Two bearings sit in the bore of a steel block and need something to clamp their outer rings, keep grease in and carry a soft stop pad.
- Bore 28.01; the outer ring's face lies 1.2 mm below the block's face. The ring is 28 outside, and only the outermost 2 mm of its radius may be pressed.
- Block threads: four M4 on a 37 circle, at 45° to the horizontal.
- Seal: 24 outside, 3 wide, running on a 16 mm collar. The 16 mm screw passes on through the middle.
- Stop pad: 50 across, 40 high, flat back, held by two M3 on the horizontal, 37 apart. Four 9.4 mm holes in it lie over the M4 screws and take the heads of the ball nut's screws in an overrun, so no M4 head may stand out of the front.
- An overrun presses the pad with up to 5.5 kN toward the bearings.
- Depth available in front of the block: 9 mm.
- 1,200 a year.

It is a round part with a spigot and a seal seat that must share one axis, so it is turned from C45 bar in one chucking and parted off. Holes and the two flats, 40 apart, are milled, and it is blackened.

The spigot is 27.96 in diameter and 2 mm long. The ring lies only 1.2 mm deep, so the flange stands 0.8 mm off the block, and the screws clamp the ring instead of bottoming on the face.

An overrun takes the same path. Between its chamfers the spigot's end has about 97 mm², so 5.5 kN gives 57 MPa, all on the outer rings and none through the balls.

The seal sits in a 24 mm bore that opens from the spigot's end. Beyond it an 18 mm hole clears the screw by 1 mm. The flange is 7 mm thick: the M4 heads sit in counterbores 4.2 mm deep, and 2.8 mm of steel remains under them. The pad's M3 threads go right through.

The part in FreeCAD (millimetres):

```python
"""Bearing cap. z = 0 is the flange's back, 0.8 in front of the block's face; z points away from the block, and y is up."""

import math
import FreeCAD as App
import Part
from FreeCAD import Vector

BREAK = 0.5  # lead-in chamfer of the seal's bore
CLEAR = {3: 3.4, 4: 4.5, 5: 5.5}  # clearance holes
RAIL_CBORE = 7.5
FLANGE_D = 48
FLANGE_FLATS = 40
FIXED_L = 21.2
BEARING_W = 8
FIXED_WALL = 4
SEAL_D, SEAL_W = 24, 3
CAP_T = 7
CAP_SPIGOT = 27.96
CAP_BORE = 18
CAP_PCD = 37
CAP_SINK = 4.2
CAP_GAP = 0.8  # the flange stands off, so that the spigot clamps the outer rings
SPIGOT_L = FIXED_L + CAP_GAP - FIXED_WALL - 2 * BEARING_W
SEAL_SEAT_L = SPIGOT_L + SEAL_W
SPACER_EDGE = 0.3
NEAR_BUFFER_PITCH = 37


def polar(diameter, angles):
    return [(diameter / 2 * math.cos(math.radians(a)), diameter / 2 * math.sin(math.radians(a))) for a in angles]


DIAGONALS = (45, 135, 225, 315)
CAP_SCREWS = polar(CAP_PCD, DIAGONALS)
NEAR_BUFFER_SCREWS = polar(NEAR_BUFFER_PITCH, (0, 180))


def flatted(diameter, high):
    """A disc between flats."""
    r, y = diameter / 2, high / 2
    x = math.sqrt(r**2 - y**2)
    edges = [
        Part.Arc(Vector(x, -y, 0), Vector(r, 0, 0), Vector(x, y, 0)).toShape(),
        Part.LineSegment(Vector(x, y, 0), Vector(-x, y, 0)).toShape(),
        Part.Arc(Vector(-x, y, 0), Vector(-r, 0, 0), Vector(-x, -y, 0)).toShape(),
        Part.LineSegment(Vector(-x, -y, 0), Vector(x, -y, 0)).toShape(),
    ]
    return Part.Face(Part.Wire(edges))


def seat(d, depth, z):
    """A bore with its lead-in."""
    bore = Part.makeCylinder(d / 2, depth, Vector(0, 0, z))
    lead_in = Part.makeCone(d / 2 + BREAK, d / 2, BREAK, Vector(0, 0, z))
    return bore.fuse(lead_in)


flange = flatted(FLANGE_D, FLANGE_FLATS).extrude(Vector(0, 0, CAP_T))
spigot = Part.makeCylinder(CAP_SPIGOT / 2, SPIGOT_L, Vector(0, 0, -SPIGOT_L))
end_edges = [e for e in spigot.Edges if abs(e.CenterOfMass.z + SPIGOT_L) < 1e-4]
spigot = spigot.makeChamfer(SPACER_EDGE, end_edges)
cap = flange.fuse(spigot).removeSplitter()

bottom = -SPIGOT_L - 1
through = CAP_T + 1 - bottom
cap = cap.cut(Part.makeCylinder(CAP_BORE / 2, through, Vector(0, 0, bottom)))
cap = cap.cut(seat(SEAL_D, SEAL_SEAT_L, -SPIGOT_L))
for x, y in CAP_SCREWS:
    cap = cap.cut(Part.makeCylinder(CLEAR[4] / 2, through, Vector(x, y, bottom)))
    cap = cap.cut(Part.makeCylinder(RAIL_CBORE / 2, CAP_SINK + 1, Vector(x, y, CAP_T - CAP_SINK)))
for x, y in NEAR_BUFFER_SCREWS:
    cap = cap.cut(Part.makeCylinder(3 / 2, through, Vector(x, y, bottom)))

result = cap.removeSplitter()
Part.show(result)
```
